The blade of a wafer robot turns at its wrist on two 688 bearings (bore 8 mm, 5 mm wide), and these need a fixed axle on the outer link. Taking the seat in the link as z 0: the seat is a recess 24.5 mm across and 1.5 mm deep, over a 2.5 mm floor with an 8 mm centre hole and three countersunk M2.5 screws on a 17 mm circle; the inner rings with their spacer, which is 0.08 mm shorter than the pulley's 1 mm rib between the outer rings so that clamping takes up the play, fill z 3.5 to 14.42, and a washer with an M4 x 10 screw clamps them from above. The pulley round the bearings turns with a 26 mm bore from z 2 to 3.5 and is solid above that. A toothed belt 6 mm wide pulls it sideways, centred at z 7. The blade loads the axle with 1 N at 150 mm besides its own weight, in clean air, and 60 are needed a year.

Height is scarce here, so the axle stands on a wide, flat foot instead of a long shank. The flange is 24 mm across and 3 mm thick: it drops into the recess, clears the turning pulley by 1 mm at the side and 0.5 mm above, and holds the three M2.5 threads. A 2 mm pilot under it sets the wrist's place.

A short 10.4 mm neck lifts the first inner ring to z 3.5 without touching its shield. The 8 mm journal ends at z 14.2, 0.22 mm under the clamped washer, so the screw clamps the rings and not the post.

Strength is no issue. The wafer load gives 0.15 Nm, and even 0.2 Nm with the blade's weight is about 4 MPa in the drilled journal. The belt's pull comes on top: even 100 N, 3.5 mm above the neck, would add 0.35 Nm and bring it to about 12 MPa, against a yield of about 200 MPa. Stainless 303 is chosen because it turns and grinds well and needs no coating on the bearing seat.

The part in CadQuery (millimetres):

```python
"""Wrist post."""

import math
import cadquery as cq

PITCH = {2.5: 0.45, 3: 0.5, 4: 0.7, 5: 0.8, 6: 1.0}
JOINT_BEARING = (8, 16, 5)
SHAFT_LEAD = 0.5
PILOT_L, SLIP = 2, 0.04  # the slip comes off a pilot's diameter
OUTER_TEETH_LEVEL = 127
POST_FLANGE_D, POST_FLANGE_T, POST_PCD, POST_NECK_D = 24, 3, 17, 10.4
POST_THREAD = 4
POST_THREAD_L = 8
POST_SHORT = 0.3
WRIST_POST_LEVEL, WRIST_BEARING_LEVEL, WRIST_RIB = 123.5, OUTER_TEETH_LEVEL, 1
WRIST_WASHER_LEVEL = WRIST_BEARING_LEVEL + 2 * JOINT_BEARING[2] + WRIST_RIB


def tapped(z, m, depth):
    """Blind threads, drilled three pitches deeper."""
    r = (m - PITCH[m]) / 2
    end = z - depth - 3 * PITCH[m]
    # the drilled hole ends in the point of a 118 degree drill
    tip = end - r / math.tan(math.radians(59))
    return (
        cq.Workplane("XZ")
        .polyline([(0, z), (m / 2, z), (m / 2, z - depth), (r, z - depth), (r, end), (0, tip)])
        .close()
        .revolve(360, (0, 0), (0, 1))
    )


def turned(start, steps, lead=0.3):
    """A round body along z from start, through steps (diameter, up to z), with a lead-in at both ends."""
    points, z = [], start
    for d, end in steps:
        points += [(d / 2, z), (d / 2, end)]
        z = end
    first, last = points[0][0], points[-1][0]
    points = [(first - lead, start), (first, start + lead), *points[1:-1], (last, z - lead), (last - lead, z)]
    return (
        cq.Workplane("XZ")
        .polyline([(0, start), *points, (0, z)])
        .close()
        .revolve(360, (0, 0), (0, 1))
    )


def joint_post(bearing, washer, screw):
    """A pilot, a flange and a journal with a tapped end; the heights are those at which the first bearing and the washer begin, before clamping draws the washer 0.08 down."""
    journal, top = JOINT_BEARING[0], washer - POST_SHORT
    steps = [(journal - SLIP, 0), (POST_FLANGE_D, POST_FLANGE_T), (POST_NECK_D, bearing), (journal, top)]
    screws = (
        cq.Workplane("XY")
        .polarArray(POST_PCD / 2, 0, 360, 3)
        .circle(screw / 2)
        .extrude(POST_FLANGE_T)
    )
    return turned(-PILOT_L, steps, SHAFT_LEAD).cut(screws).cut(tapped(top, POST_THREAD, POST_THREAD_L))


result = joint_post(WRIST_BEARING_LEVEL - WRIST_POST_LEVEL, WRIST_WASHER_LEVEL - WRIST_POST_LEVEL, 2.5)
```
